Operators turn a gripper's lock pin by hand with this part, which folds away round the Ø42 housing when it is not in use. The pin is radial and ends in a tongue 6 mm wide and 2.5 mm thick, reaching 3 mm past a 2.5 x 10 mm pivot dowel that stands 24 mm from the housing's centreline. The tongue's end is flat, and only its corner on the folded part's side is rounded, to 3 mm about the pivot; a wave washer, 0.5 mm when pressed, lies on the tongue. The part folds out 90° and must stop there. Folded, it is latched 84° clockwise from the pivot, seen from above, at 17 mm radius by a Ø3.9 x 6.4 mm bolt that lifts 2 mm against a Ø3.6 spring and is worked by a 2 mm side stud; the housing gives a pocket 7.2 mm wide there. From the pivot's mid-height there is free room 5.3 mm down and 6 mm up. Turning needs about 1 N m, and a hand may press with 100 N; 300 a year.

The arm follows the housing: 3 mm thick on a 23 mm radius, it clears the Ø42 wall by 0.5 mm. After 68° it crooks inward and ends in a Ø6.4 nose at the latch point.

It is milled from flat 7075 bar, 10 mm high, and black anodised. A 100 N press on the nose acts 17 mm along the arm's root and 22 mm beside it. That bends the root to 1700 / 50 mm³ = 34 MPa and twists it to 2200 / (0.27 x 10 x 3²) = 91 MPa, well below what 7075 bears.

A fork 3 mm wide takes the tongue and the pressed washer. Its floor lies 3.03 mm from the pivot and meets the tongue's end when the lever stands out, which makes the stop.

The nose holds bolt and spring in a Ø4 bore, 9.2 mm deep, open below, with 1.2 mm of wall. A side slot 2.4 mm wide and 4 mm high lets the 2 mm stud rise by just the bolt's 2 mm.

The model, in build123d:

```python
"""Lever. Folds out to turn the lock pin; folded in, its nose is bolted to the housing and keeps the pin from turning."""

from math import cos, radians, sin
from build123d import *

PIN_FIT = 0.02  # dowel holes are reamed so much under to hold, or over to locate
EDGE = 0.3
PIN_D = 2.5
PIN_MOUTH = PIN_D + 2 * EDGE
PIVOT_R = 24
TONGUE_T = 2.5
LEVER_H, LEVER_R, LEVER_T, ARM_SWEEP, LEVER_SWEEP, LEVER_BLEND = 10, 23, 3, 68, 84, 2.5
EYE_D, HEEL_L, NOSE_D, NOSE_R = 5.6, 4.5, 6.4, 17
FORK_DEPTH = 3.03  # the fork's floor meets the tongue's end when the lever stands out
WAVE_T = 0.5
FORK_W = TONGUE_T + WAVE_T
CATCH_D = 4
CATCH_LIFT = 2
CATCH_BORE_DEPTH = 9.2
THUMB_D = 2
THUMB_Z = 4.2
THUMB_SLOT_W = 2.4
UP = (Align.CENTER, Align.CENTER, Align.MIN)
CUT = Mode.SUBTRACT
FLIP = Rot(180, 0, 0)


def polar(r, angle, z=0, aside=0):
    """The point at a radius and an angle, moved aside along the tangent."""
    c, s = cos(radians(angle)), sin(radians(angle))
    return (r * c - aside * s, r * s + aside * c, z)


def radial(r, angle, z):
    """A plane that faces away from the centreline; its Y points up."""
    return Plane(polar(r, angle, z), x_dir=polar(1, angle + 90), z_dir=polar(1, angle))


def on_lever(r, sweep, z=0):
    """A point about the gripper's centreline, seen from the lever's pivot."""
    return Vector(polar(r, -sweep, z)) - (PIVOT_R, 0, 0)


def lever_outline():
    """The lever seen from above, about its pivot: eye, curved arm, crook and nose."""
    knee, nose = on_lever(LEVER_R, ARM_SWEEP), on_lever(NOSE_R, LEVER_SWEEP)
    with BuildSketch() as outline:
        with Locations((0, -HEEL_L / 2)):
            SlotCenterToCenter(HEEL_L, EYE_D, rotation=90)
        with BuildLine():
            arm = CenterArc((-PIVOT_R, 0), LEVER_R, -ARM_SWEEP, ARM_SWEEP, mode=Mode.PRIVATE)
        SlotArc(arm, LEVER_T)
        SlotCenterPoint((knee + nose) / 2, knee, LEVER_T)
        with Locations(nose):
            Circle(NOSE_D / 2)
        edges = outline.wire().order_edges()
        kinks = [a @ 1 for a, b in zip(edges, [*edges[1:], edges[0]]) if (a % 1).get_angle(b % 0) > 1]
        fillet([outline.vertices().sort_by_distance(k)[0] for k in kinks], LEVER_BLEND)
    return outline.sketch


slot_z = THUMB_Z - CATCH_LIFT / 2 - LEVER_H / 2
with BuildPart() as lever:
    extrude(lever_outline(), LEVER_H / 2, both=True)
    with Locations((0, 0, -TONGUE_T / 2)):
        Box(2 * EYE_D, 2 * FORK_DEPTH, FORK_W, align=UP, mode=CUT)
    with Locations((0, 0, LEVER_H / 2)):
        CounterSinkHole((PIN_D - PIN_FIT) / 2, PIN_MOUTH / 2, LEVER_H, 90)
    with Locations(on_lever(NOSE_R, LEVER_SWEEP, -LEVER_H / 2)), Locations(FLIP):
        Hole(CATCH_D / 2, CATCH_BORE_DEPTH)
    with BuildSketch(Pos(-PIVOT_R, 0) * Location(radial(NOSE_R, -LEVER_SWEEP, slot_z))):
        SlotOverall(THUMB_D + CATCH_LIFT, THUMB_SLOT_W, rotation=90)
    extrude(amount=NOSE_D, mode=CUT)

result = lever.part
```
